A spiral spring folds each joint of a crawler with up to 1.6 N m. I need the fixed core that holds its inner end, can be wound from outside after assembly, and then stays set. A 6.8 mm axle turns inside it.

Along the axis, from the robot's middle: the side plate's outer face is at z −25.5, with a 14 mm bore 1.5 mm long. The spring is 14 mm wide, z −16.1 to −2.1; its 0.75 mm strip ends in a radial tang reaching in to radius 3.6, and its coil starts at radius 5.4. A plastic bush with a 10 mm bore turns on the core at z −17.6 to −16.2. The axle's inner bearing starts at z 1.

Outside, you hold the axle's 6×12×4 bearing at z −25.5 to −29.5. A cap with a 15 mm bore fits over it, with M2 screws at radius 13.3 (60°, 135°, 225°); a 2 mm pin stands in the plate at 90°. Wet; 100 yearly.

Winding from outside calls for a flange that can be turned and then locked. It is 30.6 mm across and 1.5 mm thick, with 24 holes of 2.2 mm at radius 13.3. All the screws and the pin lie on multiples of 15°, so every step lines up. A pin spanner uses the same holes.

The core is 9.9 mm outside and 7 mm inside, which clears axle, bush and coil. One slit, 1 mm wide and open at the tip, takes the tang as the arbor slides in over the spring. The slit makes the tube an open section: 1,600 N mm on a 1.45 mm wall gives about 90 MPa in shear. Bending is harder on it: the tang pushes on one edge of the slit, and the wall takes that moment over the strip's 14 mm, so 6 × 1,600 / (14 × 1.45²) gives about 330 MPa. 7075-T6 yields at about 500 MPa and holds with a factor of 1.5; 6061-T6, at about 275 MPa, would not. Anodising gives the bush a hard face to run on.

The outer end is a 15 mm hub with the bearing seat bored in it, so plate, axle and cap are all centred by one turned piece. A shallow 9 mm relief keeps the bearing's inner ring free.

The part in build123d (millimetres):

```python
"""Spring arbor. Goes in through a far plate: its slit takes the spring's inner tang, and its hub holds the axle's outer bearing."""

from math import cos, radians, sin
from build123d import *

HALF = 22
PLATE = 3.5
LEAD_IN = 0.3
M2_CLEAR = 2.2
PIVOT_PLAY = 0.1
ARBOR_D, ARBOR_BORE, ARBOR_TIP, ARBOR_PILOT, ARBOR_HUB, SLIT = 10, 7, -1.5, 14, 15, 1
DIAL_R = 15.3
DIAL_T = 1.5
DIAL_STEP = 15
SPRING_Z = -16.1
CAP_FACE = 30.5
CAP_LIP = 1
FAR_SCREW_R = 13.3
ARBOR_BEARING = (6, 12, 4)
BEARING_END = CAP_FACE - CAP_LIP
ARBOR_BEARING_Z = BEARING_END - ARBOR_BEARING[2]
SLIP, PRESS = 0.03, 0.01  # play of a slip fit, taken off the shaft; seats of bearings are bored so much under size, down to a shoulder
GROOVE_DEPTH = 2


def polar(r, angle, centre=(0, 0)):
    return (centre[0] + r * cos(radians(angle)), centre[1] + r * sin(radians(angle)))


DIAL_HOLES = [polar(FAR_SCREW_R, a) for a in range(0, 360, DIAL_STEP)]


def outline(*points):
    """A face through (x, y) and (x, y, corner radius)."""
    with BuildSketch() as face:
        with BuildLine():
            FilletPolyline(*[p[:2] for p in points], radius=[p[2] if len(p) > 2 else 0 for p in points], close=True)
        make_face()
    return Sketch([f if f.normal_at().Z > 0 else -f for f in face.faces()])


def turned(*profile):
    """A half section (radius, z), to be revolved about Z."""
    return Plane.XZ * outline(*profile)


def bore(points, d, z, depth, mouth=0):
    """Holes from level z, up for a positive depth and down for a negative one; mouth is the diameter of a 90 degree sink."""
    way = 1 if depth > 0 else -1
    top = [(mouth / 2, 0), (d / 2, way * (mouth - d) / 2)] if mouth else [(d / 2, 0)]
    tool = Solid.revolve(turned((0, 0), *top, (d / 2, depth), (0, depth)).face(), 360, Axis.Z)
    return [tool.moved(Pos(*p, z)) for p in points]


def cut(*tools):
    add([t for group in tools for t in group], mode=Mode.SUBTRACT)


ARBOR_R, DIAL_Z = (ARBOR_D - PIVOT_PLAY) / 2, -HALF - PLATE - DIAL_T
ARBOR_INNER = [(ARBOR_R - 0.6, ARBOR_TIP), (ARBOR_R, ARBOR_TIP - 0.6), (ARBOR_R, -HALF - GROOVE_DEPTH), (ARBOR_PILOT / 2 - 0.2, -HALF - GROOVE_DEPTH),
               ((ARBOR_PILOT - SLIP) / 2, -HALF - GROOVE_DEPTH - 0.2), ((ARBOR_PILOT - SLIP) / 2, -HALF - PLATE), (DIAL_R, -HALF - PLATE)]
ARBOR_OUTER = [(ARBOR_HUB / 2 - LEAD_IN, -BEARING_END), ((ARBOR_HUB - SLIP) / 2, LEAD_IN - BEARING_END), ((ARBOR_HUB - SLIP) / 2, DIAL_Z), (DIAL_R, DIAL_Z)]
ARBOR_RELIEF = (9, 0.2)  # clears the bearing's inner ring

with BuildPart() as arbor:
    revolve(turned((0, ARBOR_TIP), *ARBOR_INNER, *ARBOR_OUTER[::-1], (0, -BEARING_END)), Axis.Z)
    cut(bore([(0, 0)], ARBOR_BORE, -BEARING_END, BEARING_END), bore([(0, 0)], ARBOR_BEARING[1] - PRESS, -BEARING_END, ARBOR_BEARING[2], ARBOR_BEARING[1] + 2 * LEAD_IN))
    cut(bore([(0, 0)], ARBOR_RELIEF[0], -ARBOR_BEARING_Z, ARBOR_RELIEF[1]), bore(DIAL_HOLES, M2_CLEAR, DIAL_Z, DIAL_T))
    with BuildSketch(Plane.YZ):
        SlotCenterPoint((0, 0), (0, SPRING_Z), SLIT)
    extrude(amount=ARBOR_D, mode=Mode.SUBTRACT)

result = arbor.part
```
